We need a lid for a round compass housing on top of a pair of binoculars. Once bonded on it is never opened, and it must keep rain out for good.

From the housing's centre, in mm: the rim is 59.4 across, with a wall 1.7 thick, and flat on top, with a notch 3.1 wide and 1.1 deep at the -x side, so that the lid can go on only one way. An opal light dome with a 14.6 neck comes up through the lid at (-2, 19); its flange, 16.6 across and 1 thick, is bonded underneath. A rubber button with an 8 mm neck and an 11 mm flange sits the same way at (20.5, 2.5). A finger may press there with 11 N. Nothing may foul the parts below the rim apart from those flanges. It's the most visible face of the product. Quantity: 5,000 a year.

Being on show, the cap is moulded in gloss black polycarbonate, with both openings formed in the mould so that no drilling marks the face.

The top is 2 mm thick, which gives the neck of each insert a wall to sit in and carries a finger's push. A skirt reaches 2.4 mm down round the rim with about 0.2 mm of play a side for the bond, and hides the joint from rain falling on it. Its wall is about 1.1 mm, for an outside diameter of 62 mm.

The openings are 14.8 and 8 mm, smaller than the flanges below, so neither dome nor button can be pulled out upward. A lug, 3 mm wide and 1 mm deep, drops into the rim's notch and keeps the button over its switch. A 0.6 mm radius softens the top edge.

CAD program (FreeCAD, mm):

```python
"""Cap of the drum, the round compass housing. The origin is the middle of the drum's underside, 17.8 below its rim; z is up."""

import FreeCAD as App
import Part
from FreeCAD import Vector

DRUM_D, DRUM_H, DRUM_WALL, CAP_D, CAP_H, CAP_TOP = 59.4, 17.8, 1.7, 62, 4.4, 19.8
DOME_AT = (-2, 19)
DOME_R = 7.3
CAP_KEY = (3, 1)  # width and depth of the lug; the notch in the drum's rim is 0.1 wider and deeper
SWITCH_AT = (20.5, 2.5)


def cap_key():
    """A lug of the cap in a notch of the drum's rim: the cap seats one way only."""
    length = DRUM_WALL + 1
    x = -DRUM_D / 2 + DRUM_WALL / 2 - 0.3
    return Part.makeBox(
        length, CAP_KEY[0], CAP_KEY[1],
        Vector(x - length / 2, -CAP_KEY[0] / 2, DRUM_H - CAP_KEY[1]),
    )


def hole(at, r):
    """A cutter through the whole cap."""
    return Part.makeCylinder(r, CAP_H + 2, Vector(at[0], at[1], CAP_TOP - CAP_H - 1))


bottom = Vector(0, 0, CAP_TOP - CAP_H)
cap = Part.makeCone(CAP_D / 2, (CAP_D - 0.1) / 2, CAP_H, bottom)
top_edges = [e for e in cap.Edges if all(v.Z > CAP_TOP - 0.01 for v in e.Vertexes)]
cap = cap.makeFillet(0.6, top_edges)
cap = cap.cut(
    Part.makeCone((DRUM_D + 0.45) / 2, (DRUM_D + 0.4) / 2, DRUM_H - bottom.z, bottom)
)
cap = cap.fuse(cap_key()).removeSplitter()
cap = cap.cut(hole(DOME_AT, DOME_R + 0.1))
cap = cap.cut(hole(SWITCH_AT, 4))

result = cap
Part.show(result)
```
